In a cart's closed electrical box, one plate holds the units and spreads the heat of two 150 A motor controllers into the 2 mm steel floor, which is 476 x 426 mm inside, under a top opening 430 mm wide. From the floor's centre, M5 studs stand at (±195, ±190) mm; units with 4 mm ears take M5 x 10 screws at y = -135 and -15 (x = 10, 174), 110 (116, 200), 72 (-4, 100), -150 (-182, -38), 160 (-72, 32) and 165 (63, 127). A rail 1 mm thick takes M4 x 8 screws at x = -201 and -21, y = 70, and circuit-board posts have M3 studs 6 mm long at x = -160 and -60, y = -83 and -13; forty are needed a year, for halls up to 40 °C.

Heat from two controllers has to spread before it leaves through thin steel. Aluminium 5052, 8 mm thick, carries about 11 times as much heat sideways as the floor itself: 8 × 138 against 2 × 50.

The thickness also suits the threads. The plate lies flat on the floor, so no screw may come through. The M5 screws enter 6 mm, the M4 screws 7 mm and the M3 studs 6 mm, all less than 8.

At 420 x 400 mm the plate covers most of the floor, drops in through the opening and leaves at least 9 mm from the outermost hole centres to its edge. Four 5.5 mm holes fit over the floor studs.

The outline is laser-cut. Fourteen M5, two M4 and four M3 threads are drilled and tapped in a jig. The surface stays bare, since a coating would hinder the heat.

The model, in build123d:

```python
"""Cooling plate."""

from build123d import *

SIDES = (1, -1)
COOLER_W, COOLER_L, COOLER_T = 420, 400, 8
STUDS = [(x, y) for x in (-195, 195) for y in (-190, 190)]
UNITS = {"Motor controller": ([(92, -135), (92, -15)], (150, 104, 58)), "Contactor": ([(158, 110)], (70, 56, 66)), "Fuse block": ([(48, 72)], (90, 56, 40)),
         "Converter": ([(-110, -150)], (130, 70, 42)), "Receiver": ([(-20, 160)], (90, 56, 36)), "Precharge resistor": ([(95, 165)], (50, 28, 16))}
EAR = 14
RAIL_AT = (-111, 70)
RAIL_SCREWS = 180
BOARD_AT = (-110, -48)
BOARD_HOLES = [(x, y) for x in (-50, 50) for y in (-35, 35)]
CLEAR = {3: 3.4, 4: 4.5, 5: 5.5, 6: 6.6, 8: 9, 10: 11, 12: 13.5, 16: 17.5}
UNIT_SCREWS = [(x + s * (size[0] + EAR) / 2, y) for places, size in UNITS.values() for x, y in places for s in SIDES]
RAIL_HOLES = [(RAIL_AT[0] + s * RAIL_SCREWS / 2, RAIL_AT[1]) for s in SIDES]
SPACERS = [(BOARD_AT[0] + x, BOARD_AT[1] + y) for x, y in BOARD_HOLES]

with BuildPart() as plate:
    with BuildSketch():
        RectangleRounded(COOLER_W, COOLER_L, 5)
        for places, d in ((STUDS, CLEAR[5]), (UNIT_SCREWS, 5), (RAIL_HOLES, 4), (SPACERS, 3)):
            with Locations(*places):
                Circle(d / 2, mode=Mode.SUBTRACT)
    extrude(amount=COOLER_T)

result = plate.part
```
